On each flank of a pool cleaner a latch panel holds the lower hull, and this part frames the panel and carries its hinge. Take x and z from the pool floor under the pump's axis, and y from the latch's middle. The panel is 2.8 mm thick and hangs on two 4 mm pins on a line at x 124.5, z 98, each from y ±35 to ±41, and swings out by 25°; its top edge is at z 89.15 in the middle and its sides at y ±53. Keepers of the cover stand behind the pins at x 122. The cover's notch reaches y ±70 and z 106, and its two bosses for 2.9 mm tapping screws face down at x 114, y ±52, z 98. The outer face must follow the flank: x 136.5 at z 72, with a radius of 90 mm upright and 400 mm along the hull. Each latch carries 29 N, in sun and chlorine. 200,000 a year.

Two jobs meet here: a visible frame in the flank's double curve, and a hinge for 29 N. One ASA moulding does both, in a colour that lasts in the sun.

The plate is 2.8 mm thick and arches over the panel with a gap of 2.3 mm; at the panel's sides the gap is 1.7 mm. Over the top, 1.7 mm is too little for the panel to swing without rubbing: about 15° open, its inner top edge, 11.60 mm from the hinge line, would meet the arch's rounded lower edge, which would reach out to 11.76 mm. They would overlap by 0.16 mm at the middle, and the pins' play of 0.2 mm would barely cover that. With 2.3 mm the arch reaches out to 11.31 mm, which leaves 0.3 mm clear. Behind it stand two hinge seats, 2.8 mm thick and bored to 4.4 mm. They are open toward the pump, so the latch's pins slip in from behind and the cover's keepers then shut them in. That saves a hinge pin and its assembly. Each seat takes about 14.5 N.

Two tabs, 2.5 mm thick, reach in under the cover's bosses at y ±52. Each has two webs under it, because the latch's load pulls the tab down, away from its boss. Their screw slots are open at the inner end.

CAD program (FreeCAD, mm):

```python
"""Surround."""

import FreeCAD as App
import Part
from FreeCAD import Vector
from math import cos, radians, sin, tan

DRAFT = 0.6
CLEAR = 3.2
SEAM = 72
FLANK_X, FLANK_ALONG, FLANK_UP, PLATE = 136.5, 400, 90, 2.8
SURROUND = [(67, 46.5), (69, 58), (69.8, 72), (68, 88), (60, 99), (45, 103.3), (22, 105), (0, 105.5)]  # y, z
SPLIT = [(54.5, 48.5), (54, 88), (0, 90)]
ARCH_LIFT = 0.6  # the latch's top edge rises as it swings out, so the gap is this much wider under the arch
LATCH_FOOT = [(66.5, 43.5), (61, 34.5), (46, 29.5), (23, 27.2), (0, 26.5)]
HINGE_X = 124.5
HINGE_Z = 98
ARM_Y = (22, 36)
TAB_X, TAB_Y, TAB_Z = 114, 52, 98  # the surround is screwed up against the cover's bosses from below


def both(points):
    """A right half's points and their mirror images, from right to left."""
    return points + [(-x, y) for x, y in reversed(points) if x]


def block(y0, y1, z0, z1, x0, x1, draft=DRAFT):
    """A block drawn along x from x0 to x1, narrowing by its draft."""
    lean = abs(x1 - x0) * tan(radians(draft))
    wires = []
    for x, inset in ((x0, 0), (x1, lean)):
        a, b, c, d = y0 + inset, y1 - inset, z0 + inset, z1 - inset
        wires.append(Part.makePolygon([Vector(x, a, c), Vector(x, b, c), Vector(x, b, d), Vector(x, a, d), Vector(x, a, c)]))
    return Part.makeLoft(wires, True, True)


def flank(depth=0):
    """All that lies deeper than this under the latch's doubly curved face."""
    centre, r = FLANK_X - FLANK_UP, FLANK_UP - depth
    a, b, c = (Vector(centre + r * cos(radians(t)), 0, SEAM + r * sin(radians(t))) for t in (-48, 0, 40))
    rest = Part.makePolygon([c, Vector(90, 0, c.z), Vector(90, 0, a.z), a])
    section = Part.Face(Part.Wire([Part.Arc(a, b, c).toShape()] + rest.Edges))
    base, axis = Vector(FLANK_X - FLANK_ALONG, 0, 0), Vector(0, 0, 1)
    section.rotate(base, axis, -14)
    return section.revolve(base, axis, 28)


def split_line(gap, lift=0):
    """The line between surround and latch, from the middle of the top to the rear; the surround lies on the plus side of the gap. The lift raises only its top."""
    (y0, z0), (y1, z1), (_, top) = SPLIT
    return [(0, top + gap + lift), (y1 + gap, z1 + gap + lift), (y0 + gap, z0 + gap), (80, z0 - 8 + gap)]


def latch_side(gap, lift=0):
    """All that lies on the latch's side of the split, drawn along x."""
    outline = [Vector(110, y, z) for y, z in both([(80, 10)] + split_line(gap, lift)[::-1])]
    side = Part.Face(Part.makePolygon(outline + outline[:1])).extrude(Vector(40, 0, 0))
    for low, high, r in ((80, 100, 7 + gap), (45, 52, 6 - gap)):
        corners = [e for e in side.Edges
                   if e.BoundBox.XLength > 39 and 50 < abs(e.CenterOfMass.y) < 60 and low < e.CenterOfMass.z < high]
        side = side.makeFillet(r, corners)
    return side


def latch_blank():
    """The outline that surround and latch share, with its curved face."""
    ring = both(SURROUND) + [(-y, z) for y, z in LATCH_FOOT[:-1]] + LATCH_FOOT[::-1]
    curve = Part.BSplineCurve()
    curve.interpolate(Points=[Vector(110, y, z) for y, z in ring], PeriodicFlag=True)
    curve.setOrigin(ring.index(LATCH_FOOT[-1]) + 1)  # the seam lies at the middle of the foot, clear of the surround
    blank = Part.Face(Part.Wire([curve.toShape()])).extrude(Vector(40, 0, 0))
    return blank.common(flank())


back = []
for side in (-1, 1):
    # a slotted tab with two webs for its screw, and a seat for the latch's pin
    y = side * TAB_Y
    tab = block(y - 5.5, y + 5.5, TAB_Z - 2.5, TAB_Z, TAB_X - 4, 140, -0.5)
    webs = [block(y + dy - 0.7, y + dy + 0.7, TAB_Z - 6.5, TAB_Z - 1, TAB_X, 140, -0.5) for dy in (-4.6, 4.6)]
    r, z = CLEAR / 2, TAB_Z - 4
    wide = r + 5 * tan(radians(1))
    a, b = Vector(TAB_X, y - r, z), Vector(TAB_X, y + r, z)
    mouth = Part.makePolygon([b, Vector(TAB_X - 5, y + wide, z), Vector(TAB_X - 5, y - wide, z), a])
    slot = Part.Face(Part.Wire([Part.Arc(a, Vector(TAB_X + r, y, z), b).toShape()] + mouth.Edges)).extrude(Vector(0, 0, 6))
    back.append(tab.multiFuse(webs).cut(slot))

    y = side * (ARM_Y[1] + 1.7)
    seat = block(y - 1.4, y + 1.4, HINGE_Z - 5, HINGE_Z + 4.4, HINGE_X - 2.2, 140, -DRAFT)
    seat = seat.cut(block(y - 3, y + 3, HINGE_Z - 2.2, HINGE_Z + 2.2, HINGE_X - 3, HINGE_X, 1))
    seat = seat.cut(Part.makeCylinder(2.2, 6, Vector(HINGE_X, y - 3, HINGE_Z), Vector(0, 1, 0)))
    back.append(seat)
back = [part.common(flank(PLATE / 2)) for part in back]

surround = latch_blank().cut(latch_side(0.85, ARCH_LIFT))
rim = [e for f in surround.Faces if isinstance(f.Surface, Part.Toroid) for e in f.Edges]
surround = surround.makeFillet(0.9, rim)
surround = surround.cut(flank(PLATE))
surround = surround.multiFuse(back)

result = surround
Part.show(result)
```
